Beside each wheel of a small crawler runs a toothed belt that pulls the robot over ridges. Design the pulley that drives it from the wheel's axle.

Datum: the outer face of the bearing block, measuring outward along the axle. The block's round nose, 27.5 mm across, reaches to 25 mm. The axle is 11.9 mm across with a flat 5 mm from its centre, from 26 to 51 mm, where the wheel's hub begins. The belt, HTD 290-5M-15, runs from 2 to 17 mm. Its idler has 16 teeth, 89.5 mm away, and carries a flange on its outer side.

The belt must slide on from outside. Pipes rub across its back and must touch rubber only. The motor gives 1.0 N m, 3.3 N m at stall, at 100 rpm, in grit and damp. With four in each robot, we need 400 a year.

The belt's length settles the teeth: 2 x 89.5 + 5 x (28 + 16)/2 + 1 = 290 mm, so the pulley has 28.

The belt runs right over the block's nose, while the axle's flat starts only beyond it. The pulley is therefore a bell. Its toothed rim surrounds the nose with 1 mm of air, and its hub grips the axle further out. Such a hollow toothed shape comes straight out of the powder in sintered PA12, with no cutter for the teeth.

There is one flange, on the inner side. The belt slides on from outside, and the idler's outer flange guards the other edge. The flange stands 0.8 mm above the teeth, half the belt's 1.6 mm there, so a pipe meets rubber.

A D-shaped bore 24 mm long spreads the torque along the flat. An M3 set screw in a brass insert presses on the flat, takes up the play and keeps the pulley from sliding.

CAD program (build123d, mm):

```python
"""Axle pulley. Its one flange is on the inner side and the idler's on the outer, so that belt and idler go on straight.
Z runs outward along the axle from the robot's middle plane; the datum, the bearing block's outer face, is at z = 95."""

from math import pi
from build123d import *

ADD, CUT = Mode.ADD, Mode.SUBTRACT
Y = Vector(0, 1, 0)
Z = Vector(0, 0, 1)
M3_CLEAR = 3.4
INSERT_D = 4
GAP = 0.3
HEX_FROM = 146
RAIL_IN = 89
RAIL_T = 3
PANEL_T = 3
RAIL_OUT = RAIL_IN + RAIL_T
PANEL_OUT = RAIL_OUT + PANEL_T
AXLE_D = 12
FLAT_FROM = 121
AXLE_FLAT = 5
NOSE_D = 27.5
BELT_PITCH = 5
BELT_FROM = 97
PULLEY_TEETH, IDLER_TEETH, PITCH_DEPTH, FLANGE_T, FLANGE_RISE = 28, 16, 0.57, 1, 0.8  # the flanges stay under the belt's back
PULLEY_R, IDLER_R = (n * BELT_PITCH / (2 * pi) - PITCH_DEPTH for n in (PULLEY_TEETH, IDLER_TEETH))
PULLEY_FROM = BELT_FROM - FLANGE_T
PULLEY_TO, BELL_D, BELL_TO, PULLEY_HUB_D, PULLEY_SCREW_AT = 115, 35, 125, 26, 133  # the pulley reaches over the block's nose like a bell


def block(x, y, z, mode=ADD):
    """A box between two values on each axis."""
    with Locations((sum(x) / 2, sum(y) / 2, sum(z) / 2)):
        Box(abs(x[1] - x[0]), abs(y[1] - y[0]), abs(z[1] - z[0]), mode=mode)


def boss(at, along, d, length, mode=ADD):
    with Locations(Plane(at, z_dir=along)):
        Cylinder(d / 2, length, align=(Align.CENTER, Align.CENTER, Align.MIN), mode=mode)


def bore(at, along, d, depth):
    boss(at, along, d, depth, CUT)


PULLEY_SEAT_R = (AXLE_D - 0.1) / 2


def toothed(radius, teeth, z0, z1):
    """An HTD 5M ring of teeth."""
    with BuildPart() as pulley:
        with BuildSketch(Plane.XY.offset(z0)):
            Circle(radius)
            with PolarLocations(radius, teeth):
                SlotOverall(4.4, 3.2, mode=CUT)
        extrude(amount=z1 - z0)
    return pulley.part


with BuildPart() as pulley:
    add(toothed(PULLEY_R, PULLEY_TEETH, PULLEY_FROM, PULLEY_TO))
    boss((0, 0, PULLEY_FROM - 0.4), Z, 2 * (PULLEY_R + FLANGE_RISE), FLANGE_T + 0.2)
    boss((0, 0, PULLEY_TO), Z, BELL_D, BELL_TO - PULLEY_TO)
    boss((0, 0, BELL_TO), Z, PULLEY_HUB_D, HEX_FROM - 1 - BELL_TO)
    bore((0, 0, FLAT_FROM), -Z, NOSE_D + 2, FLAT_FROM - PANEL_OUT)
    with BuildSketch(Plane.XY.offset(FLAT_FROM)):
        Circle(PULLEY_SEAT_R + GAP / 2)
        with Locations((0, AXLE_FLAT + GAP / 2 + 2)):
            Rectangle(AXLE_D, 4, mode=CUT)
    extrude(amount=HEX_FROM - FLAT_FROM, mode=CUT)
    block((-5, 5), (12, 14), (BELL_TO, HEX_FROM), CUT)
    bore((0, 12, PULLEY_SCREW_AT), -Y, INSERT_D, 6)
    bore((0, 12, PULLEY_SCREW_AT), -Y, M3_CLEAR, 8)

result = pulley.part
```
